At the tip of a demolition robot's middle arm there is a pivot, on which the next arm swings. Your part is the bearing housing in that tip.

The arm's two side plates are 8 mm thick, and their outer faces are 108 mm apart. Round the pivot axis they end in a radius of 38 mm, and you may have any hole in them. The next arm's fork straddles the tip with 114 mm between its faces. Two bronze bushes go in, one from each end. Each has an outside diameter of 46 mm, a body 26 mm long and a flange 2.5 mm thick that runs against the fork.

The joint carries up to 100 kN across its axis and swings slowly through 113°. It stands in grit and must be greased daily from outside. Annual need: 150.

The two bushes must share one axis, so I house them in a single tube right through the arm. It is 108 mm long, flush with the side plates. With two flanges it measures 113 mm, which leaves 1 mm of play in the fork.

The outside diameter is 60 mm. That gives a 7 mm wall round the 46 mm bush seats, and still leaves almost 8 mm of side plate between hole and rounded tip. The load passes into the two plates at 100,000 / (2 × 60 × 8) = 104 MPa.

I turn it from S355, which welds well to the plates. The bore is finished after welding, because the heat pulls it out of round.

An M6 hole halfway along takes a grease nipple. It opens into the 56 mm between the bushes, so one nipple feeds both. The edges are chamfered by 0.8 mm to start the bushes.

CAD program (CadQuery, mm):

```python
"""Second arm boss."""

import cadquery as cq

WIDE_GAP = 114
SIDE_PLAY = 6
MAIN_PIN_D = 40
BUSH_WALL = 3
MAIN_BOSS_D = 60

half = (WIDE_GAP - SIDE_PLAY) / 2

part = (
    cq.Workplane("XY")
    .workplane(offset=-half)
    .circle(MAIN_BOSS_D / 2)
    .circle(MAIN_PIN_D / 2 + BUSH_WALL)
    .extrude(2 * half)
    .edges("%CIRCLE")
    .chamfer(0.8)
)
part = part.cut(cq.Workplane("YZ").circle(6 / 2).extrude(-40))

result = part
```
